Two V-belts run between a bulkhead and three machines. This guard walls them in behind and at both ends; a separate lid covers the top.

Datum: x back from the bulkhead, y right from the centreline, z up from the engine bed.
- Passing through, at (y, z): pump drum 96 mm (−316, 243); engine shaft 35 mm (50, 132); generator shaft 30 mm (296, 105). Pump and generator slide 12.5 each way in y.
- All three shake on rubber mounts.
- Pulleys fill x 30 to 94, y to ±459, z to 373. The pump's clutch hub, 100 mm across, reaches x 97.5.
- Beyond y ±405, floor and cables rise to z 52.5.
- Bulkhead nuts, M6: y ±488, z 143 and 343.
- The lid's underside is at z 388. Its lip hangs at x 103.5, with M6 screws at y −220 and 260, z 370.
- Removable with pulleys in place.
- 200 a year.

To come off over mounted pulleys, the screen must lift straight up. Its three openings are therefore slots, open at the bottom and round at the top.

Each slot is as wide as what passes through, plus the belt adjustment, plus room for shaking. The pump's is 137 mm: 96 + 25 of travel + 8 on each side. The generator's is 75 mm. The engine doesn't slide, so 56 mm is enough.

Below the shafts the slots stay open, so by itself the screen doesn't guard the belts from behind: under the pump's drum, a hole 137 mm wide and 184 mm high lets a hand in. Each machine's designer is therefore asked for a 2 mm steel plate that fits round its shaft or drum, 6 to 8 mm behind the screen, and covers the slot from the bed up: 165 × 320 mm at the pump, 80 × 170 mm at the engine and 120 × 150 mm at the generator. The engine mustn't run until all three are on.

The pump's and the generator's plates slide with them, and are wide enough to cover their slots at both limits. At its outer limit the pump's plate reaches y −411; behind the screen, the first thing beyond the bed is the chassis rail at −420. The pump's designer is also asked to move the clutch's 5 mm lead. It runs 2.5 to 7.5 mm behind the screen, where the plate goes, and has room in the 7 mm between plate and pump, above the pump's stand.

One sheet of 2 mm aluminium 5052-H32, cut by laser, takes four bends: a tab, an end, the long back, an end and a tab. It weighs about 2 kg, so one person can lift it out. The ends' inner faces stand at ±468 mm, 9 mm clear of the pump's pulley at its outer limit.

The lower edge is 11 mm above the bed and steps up to 55 mm near the ends, over floor and cables. Two pressed-in M6 nuts take the lid's screws, as 2 mm is too thin to tap.

CAD program (FreeCAD, mm):

```python
"""Belt screen. Walls the belts in behind and at both ends, and is dropped over the three shafts; x = 0 is the bulkhead, and z is measured from the ground, with the engine bed at 417."""

import FreeCAD as App
import Part
from FreeCAD import Vector

SIDES = (-1, 1)
LIGHT_TUBE = (25, 25, 1.5, 3)
TUBE = LIGHT_TUBE[0]
SKIN = 1.5
CLEAR = {3: 3.4, 4: 4.5, 5: 5.5, 6: 6.6, 8: 9, 10: 11, 12: 13.5, 16: 17.5, 20: 22}
CLINCH_HOLE = {5: 6.4, 6: 8.7}
BAND_LOW = 443
FLOOR_Z = BAND_LOW + TUBE
RAIL_LOW = 383
BULKHEAD_X = 405
TANK_LOW = FLOOR_Z + SKIN
MOUNT_H = 30
BED_T = 4
BED_Y = 410
BED_TOP = RAIL_LOW + MOUNT_H + BED_T
CRANK, PUMP, GENERATOR = (50, BED_TOP + 132), (-320, 660), (300, BED_TOP + 105)
BELT_SLOT, BELT_SHIFT = 34, 4  # length of the slots that pump and generator slide in, and how much nearer the engine their shafts' middle positions lie than PUMP and GENERATOR
GUARD_Z = 805
GUARD_HALF = 470
GUARD_BACK = 510
SCREEN_T, SCREEN_TAB, SCREEN_ZS, SCREEN_LIP_YS = 2, 28, (560, 760), (-220, 260)


def block(xs, ys, zs):
    """A block between two values of each coordinate."""
    size = [abs(b - a) for a, b in (xs, ys, zs)]
    return Part.makeBox(*size, Vector(min(xs), min(ys), min(zs)))


def bores(points, way, d):
    """Holes from each point, as deep as way is long."""
    return [Part.makeCylinder(d / 2, way.Length, Vector(*p), way) for p in points]


def both(half):
    return (-half, half)


def fold(points, t, r, low, top):
    """A folded sheet from low to top: t thick to the left of the line through points, with inner radius r."""
    line = [Vector(x, y, low) for x, y in points]
    ways = [(b - a).normalize() for a, b in zip(line, line[1:])]
    lefts = [Vector(-w.y, w.x, 0) for w in ways]
    other = [p + (a + b) * (t / (1 + a.dot(b))) for p, a, b in zip(line, lefts[:1] + lefts, lefts + lefts[-1:])]
    outline = line + other[::-1]
    sheet = Part.Face(Part.makePolygon(outline + outline[:1])).extrude(Vector(0, 0, top - low))
    inside, outside = [], []
    for k in range(1, len(line) - 1):
        left_turn = ways[k - 1].cross(ways[k]).z > 0
        inside.append(other[k] if left_turn else line[k])
        outside.append(line[k] if left_turn else other[k])
    for corners, radius in ((inside, r), (outside, r + t)):
        middles = [c + Vector(0, 0, (top - low) / 2) for c in corners]
        edges = [e for e in sheet.Edges if any((e.CenterOfMass - m).Length < 0.001 for m in middles)]
        sheet = sheet.makeFillet(radius, edges)
    return sheet


def shaft_slot(x, y, z, w, low, t):
    """A slot w wide through a sheet t thick at x, round about (y, z) and open below low."""
    r = w / 2
    a, b = Vector(x, y + r, low - 10), Vector(x, y + r, z)
    c, d = Vector(x, y - r, z), Vector(x, y - r, low - 10)
    outline = Part.Wire([
        Part.LineSegment(a, b).toShape(),
        Part.Arc(b, Vector(x, y, z + r), c).toShape(),
        Part.LineSegment(c, d).toShape(),
        Part.LineSegment(d, a).toShape(),
    ])
    return Part.Face(outline).extrude(Vector(t, 0, 0))


SCREEN_SCREWS = [(y, z) for y in both(GUARD_HALF + SCREEN_TAB - 10) for z in SCREEN_ZS]
GUARD_LIP_SCREWS = [(y, GUARD_Z - 18) for y in SCREEN_LIP_YS]

reach, half, tab = GUARD_BACK - BULKHEAD_X - SKIN - SCREEN_T, GUARD_HALF - SCREEN_T, GUARD_HALF + SCREEN_TAB
low, ends, top = BED_TOP + 11, TANK_LOW + 2.5, GUARD_Z - 3
travel = BELT_SLOT - CLEAR[8]

screen = fold([(0, tab), (0, half), (reach, half), (reach, -half), (0, -half), (0, -tab)], SCREEN_T, SCREEN_T, low, top)
cuts = [block((0, GUARD_BACK), (side * (BED_Y - 5), side * tab), (low, ends)) for side in SIDES]

# the slots stay open below; a plate on each machine is to cover its slot from behind
for y, z, w in ((PUMP[0] + BELT_SHIFT, PUMP[1], 112 + travel), (*CRANK, 56), (GENERATOR[0] - BELT_SHIFT, GENERATOR[1], 50 + travel)):
    cuts.append(shaft_slot(reach, y, z, w, low, SCREEN_T))

cuts += bores([(reach, y, z) for y, z in GUARD_LIP_SCREWS], Vector(SCREEN_T, 0, 0), CLINCH_HOLE[6])
cuts += bores([(0, y, z) for y, z in SCREEN_SCREWS], Vector(SCREEN_T, 0, 0), CLEAR[6])

result = screen.cut(cuts)
Part.show(result)
```
